Two welded eight-sided rings of steel tube frame a telescope's mirror box. This cover wraps three neighbouring sides of them and ties the rings together against racking, with up to 300 N of shear between them.

From the box's axis, the rings' flats lie at 273.5 mm. Along the axis, measured from the box's middle, their screw lines are at ±67.5 mm and their outer edges at ±80. Each ring has M3 threads at 30 and 88 mm either side of the middle of each flat. Welding leaves these up to 0.5 mm out of place. Each ring is 25 mm deep, which leaves 110 mm between them.

Flat plates close the next side at either end, and edges must not meet there. Leads run behind the cover and must be reachable. Keep it light. Dew and frost; twelve a year, two per telescope.

Leads behind it mean it has to come off, so the cover is screwed, not welded. One laser-cut blank of 1.5 mm steel, folded twice by 45°, covers three sides and is stiffer at its corners than three loose plates.

There are 24 holes, eight to a side. They are 4 mm for M3 screws, which takes up the 0.5 mm of weld scatter. Twelve screws to a ring share the 300 N at 25 N each.

Each side has a 110 mm opening, the full space between the rings, which saves 0.11 kg. What is left beside it, about 117 mm of sheet a side, carries the shear at under 2 MPa.

The two end edges stop 0.7 mm short of the corner line, so the square-cut sheet clears the next plate. Free edges are broken 0.3 mm on the flat blank, then the skin is painted.

The model, in FreeCAD:

```python
"""Box skin."""

import math
import FreeCAD as App
import Part
from FreeCAD import Vector


def tan(angle):
    return math.tan(math.radians(angle))


BOX_FLAT, BOX_HALF, SKIN_T, BOX_HOLE = 275, 80, 1.5, 110
BAR = 25
BAR_Z = BOX_HALF - BAR / 2
SKIN_SCREWS, SKIN_HOLE = (-88, -30, 30, 88), 4  # M3, in holes that take up the welded frame's scatter
SKIN_FACES = (-45, 0, 45)
EDGE_BREAK = 0.3  # on the sheet's free edges and its three large openings, brushed by hand before it is folded
SKIN_SHORT = SKIN_T * tan(22.5) + 0.1
BEND_R = 2  # inside radius
O, X, Z = Vector(0, 0, 0), Vector(1, 0, 0), Vector(0, 0, 1)

half = BOX_FLAT * tan(22.5)
bend_y = half - (BEND_R + SKIN_T) * tan(22.5)  # where the flat ends and the bend starts
inside = BOX_FLAT - SKIN_T


def panel(angle):
    """One flat of the skin with its openings; its edges at the bends stay sharp."""
    y0 = -half + SKIN_SHORT if angle == SKIN_FACES[0] else -bend_y
    y1 = half - SKIN_SHORT if angle == SKIN_FACES[-1] else bend_y
    plate = Part.makeBox(SKIN_T, y1 - y0, 2 * BOX_HALF, Vector(inside, y0, -BOX_HALF))
    holes = [Part.makeCylinder(BOX_HOLE / 2, SKIN_T + 2, Vector(inside - 1, 0, 0), X)]
    for y in SKIN_SCREWS:
        for z in (-BAR_Z, BAR_Z):
            holes.append(Part.makeCylinder(SKIN_HOLE / 2, SKIN_T + 2, Vector(inside - 1, y, z), X))
    plate = plate.cut(Part.makeCompound(holes)).Solids[0]

    # the long free edges and both rims of the large opening
    edges = [e for e in plate.Edges
             if e.Length > BOX_HALF and abs(abs(e.CenterOfMass.y) - bend_y) > 0.01]
    return plate.makeChamfer(EDGE_BREAK, edges).rotated(O, Z, angle)


def bend(angle):
    """The bend from the face at this angle to the next one."""
    end = Part.Face(Part.makePolygon([
        Vector(inside, bend_y, -BOX_HALF),
        Vector(BOX_FLAT, bend_y, -BOX_HALF),
        Vector(BOX_FLAT, bend_y, BOX_HALF),
        Vector(inside, bend_y, BOX_HALF),
        Vector(inside, bend_y, -BOX_HALF),
    ]))
    return end.revolve(Vector(inside - BEND_R, bend_y, 0), Z, 45).rotated(O, Z, angle)


parts = [panel(angle) for angle in SKIN_FACES] + [bend(angle) for angle in SKIN_FACES[:-1]]
skin = parts[0].multiFuse(parts[1:]).removeSplitter()

result = skin
Part.show(result)
```
